A touch computer on a swinging arm hangs from this post, the right rear corner of a purge station's welded frame, and loads it with about 40 N m in any direction from forward to sideways. The arm's bracket bears on the outer face, 348.8 mm right of the station's centre, with two M8 bolts right through at heights of 1,164 and 1,316 mm, 294.7 mm behind centre; the post stands on a plate at 80 mm and ends below a cap at 1,368.8 mm, level with a 38.1 mm square cross rail centred at 1,348 mm. Sheets are held by M5 screws, from the right at 160, 410, 660, 910, 1,110 and 1,350 mm and from behind at 205 and 1,130 mm (329.7 mm right) and 919, 1,338 and 1,358 mm (321 mm right); yearly need is 30.

The arm's bolts are the hard case, because tightening an M8 bolt through a hollow tube squeezes its walls together. The post therefore has 12.8 mm holes through both walls at each bolt, for 12.7 mm steel sleeves that take the clamping force. The sleeves end flush, so a 1.5 mm chamfer gives their welds room below the face on which the bracket sits.

At those holes a 38.1 mm tube with a 2 mm wall keeps a section modulus of about 2,200 mm³. The full 40 N m gives 40,000 / 2,200 = 18 MPa, far below the 235 MPa yield of S235.

The tube is sawn square, 1,287 mm long, and welded into the frame. Eleven chamfered 7 mm holes take blind rivet nuts for the sheets, since the wall alone holds only 2.5 turns of M5. They are drilled after welding, through a template, so the sheets' holes still meet them.

The model, in CadQuery:

```python
"""Right rear post."""

import cadquery as cq

BOTH = (-1, 1)

SHEET = 1.21
TUBE, TUBE_WALL, TUBE_R = 38.1, 2, 3
WIDTH = 700
BOTTOM_Z = 80
SIDE_X = WIDTH / 2
CAP_SEAM_Z = 1348
FRAME_X = SIDE_X - SHEET
POST_X = FRAME_X - TUBE / 2
HEADER_Z = 919
POST_SLEEVE_D = 12.7
SEAM_X, POST_ROW, SEAM_OFFSET = 321, (160, 410, 660), 10
WING_ROW = (910, 1110, 1350)
ARM_Z = 1240
RIVET_NUT_WALL = 1
RIVET_NUT_HEAD = 1.3

LENGTH = CAP_SEAM_Z + TUBE / 2 - BOTTOM_Z
BORE = TUBE - 2 * TUBE_WALL

# Hole positions, seen from the foot of the post
ARM_BOLTS = [ARM_Z + s * 76 - BOTTOM_Z for s in BOTH]
SIDE_SCREWS = [z - BOTTOM_Z for z in POST_ROW + WING_ROW]
REAR_SCREWS = [
    (z - BOTTOM_Z, SEAM_X - POST_X)
    for z in (HEADER_Z, CAP_SEAM_Z - SEAM_OFFSET, CAP_SEAM_Z + SEAM_OFFSET)
] + [(z - BOTTOM_Z, 0) for z in (205, 1130)]

SLEEVE_HOLE_D, SLEEVE_CHAMFER = POST_SLEEVE_D + 0.1, 1.5
NUT_HOLE_D = 5 + 2 * RIVET_NUT_WALL

right_wall = cq.Workplane("YZ", origin=(TUBE / 2, 0, 0))
left_wall = cq.Workplane("ZY", origin=(-TUBE / 2, 0, 0))
rear_wall = cq.Workplane("ZX", origin=(0, TUBE / 2, 0))

# Square tube
bore = cq.Workplane("XY").rect(BORE, BORE).extrude(LENGTH).edges("|Z").fillet(TUBE_R - TUBE_WALL)
post = cq.Workplane("XY").rect(TUBE, TUBE).extrude(LENGTH).edges("|Z").fillet(TUBE_R).cut(bore)

# Sleeve holes for the arm's bolts, through both side walls
post = (
    post.copyWorkplane(right_wall)
    .pushPoints([(0, z) for z in ARM_BOLTS])
    .cskHole(SLEEVE_HOLE_D, SLEEVE_HOLE_D + 2 * SLEEVE_CHAMFER, 90, depth=TUBE / 2)
    .copyWorkplane(left_wall)
    .pushPoints([(z, 0) for z in ARM_BOLTS])
    .cskHole(SLEEVE_HOLE_D, SLEEVE_HOLE_D + 2 * SLEEVE_CHAMFER, 90, depth=TUBE / 2)
)

# Rivet nut holes in the outer side and the rear
post = (
    post.copyWorkplane(right_wall)
    .pushPoints([(0, z) for z in SIDE_SCREWS])
    .cskHole(NUT_HOLE_D, NUT_HOLE_D + 2 * RIVET_NUT_HEAD, 90, depth=TUBE / 2)
    .copyWorkplane(rear_wall)
    .pushPoints(REAR_SCREWS)
    .cskHole(NUT_HOLE_D, NUT_HOLE_D + 2 * RIVET_NUT_HEAD, 90, depth=TUBE / 2)
)

result = post
```
